Two rollers press a robot's track belt onto the glass, and share the load by swinging about a common pivot. This plate joins them on the side nearer the body; a second plate serves the other side. From the pivot's axis, the rollers' axles lie 63 mm to either side and 17.15 mm lower, and each is held by an M5 screw in its end. The pivot carries a flanged plastic bush, 12 mm outside. The swing must end at 5 degrees each way against two fixed hexagon posts, 12 mm across flats, whose axes are 62 mm to either side and 68 mm above the pivot. The belt's teeth run 42 mm below it. At worst the plate carries 226 N at the pivot. Conditions are wet and gritty; 400 a year.

Everything this plate does lies in one plane, so it is laser cut from 4 mm 6061 and anodised. Only the bush's seat is drilled and reamed, since a laser-cut hole won't grip a bush evenly.

The end stops cost no extra part. An upright arm, 16 mm wide, rises over each roller and ends in an 8 mm radius, 56.6 mm above the pivot. Level, it clears the post's underside by 5.4 mm; a swing of 5 degrees lifts it by about that much. The arms' inner corners have 8 mm radii.

Each roller takes 113 N at 63 mm, so 7.1 N m bends the section through the bush. There the plate is nearly 39 mm high, less the 12 mm hole, and sees about 9 MPa. The lower edge stays 17 mm above the belt when level, and about 11.5 mm at full swing.

The part in FreeCAD (millimetres):

```python
"""Inner rocker."""

import math
import FreeCAD as App
import Part
from FreeCAD import Vector

CLEAR = {3: 3.4, 4: 4.5, 5: 5.5, 6: 6.6, 8: 9, 10: 10.5, 12: 13}
SIDES = (-1, 1)  # left, right
BELT_BACK, FACING = 2, 4  # thickness of the belt's back, and of the sponge rubber facing under it
TOOTH_H = 2.5
PULLEY_D = 157.3
AXLE_Z = PULLEY_D / 2 + BELT_BACK + FACING
SPACER_AF, SPACER_UP = 12, 34
PIVOT_Z = AXLE_Z - SPACER_UP
BUSH_D = 12
ROLLER_D = 50
ROLLER_X = 63
ROLLER_Z = FACING + BELT_BACK + TOOTH_H + ROLLER_D / 2
ROCKER_T, ROCKER_HUB_R, ROCKER_END_R = 4, 14, 8
ROCKER_SWING = 5  # then an arm of the inner plate meets the spacer above it
ROCKER_ARM = round((2 * SPACER_UP - SPACER_AF / 2 - ROCKER_END_R - ROLLER_X * math.sin(math.radians(ROCKER_SWING))) / math.cos(math.radians(ROCKER_SWING)) - 0.05, 1)
arms = True

drop = ROLLER_Z - PIVOT_Z
half = [(ROLLER_X + ROCKER_END_R, drop - ROCKER_END_R), (ROLLER_X + ROCKER_END_R, drop + ROCKER_END_R + 2), (0, ROCKER_HUB_R)]
points = [Vector(x, y, 0) for x, y in half + [(-x, y) for x, y in half[1::-1]]]
outline = Part.makePolygon(points + points[:1])
plate = Part.Face(outline).extrude(Vector(0, 0, ROCKER_T))

if arms:
    for side in SIDES:
        left, right = side * ROLLER_X - ROCKER_END_R, side * ROLLER_X + ROCKER_END_R
        end = Part.Arc(Vector(right, ROCKER_ARM, 0), Vector(side * ROLLER_X, ROCKER_ARM + ROCKER_END_R, 0), Vector(left, ROCKER_ARM, 0))
        flanks = Part.makePolygon([Vector(left, ROCKER_ARM, 0), Vector(left, drop, 0), Vector(right, drop, 0), Vector(right, ROCKER_ARM, 0)])
        arm = Part.Face(Part.Wire([end.toShape()] + flanks.Edges)).extrude(Vector(0, 0, ROCKER_T))
        plate = plate.fuse(arm)
    plate = plate.removeSplitter()

# the corners of the plate and the roots of the arms, not the round ends of the arms
corners = [e for e in plate.Edges if e.BoundBox.ZLength > ROCKER_T / 2 and e.CenterOfMass.y < ROCKER_HUB_R + 1]
plate = plate.makeFillet(ROCKER_END_R, corners)

for d, places in ((BUSH_D, [(0, 0)]), (CLEAR[5], [(-ROLLER_X, drop), (ROLLER_X, drop)])):
    for x, y in places:
        plate = plate.cut(Part.makeCylinder(d / 2, ROCKER_T + 2, Vector(x, y, -1)))

result = plate
Part.show(result)
```
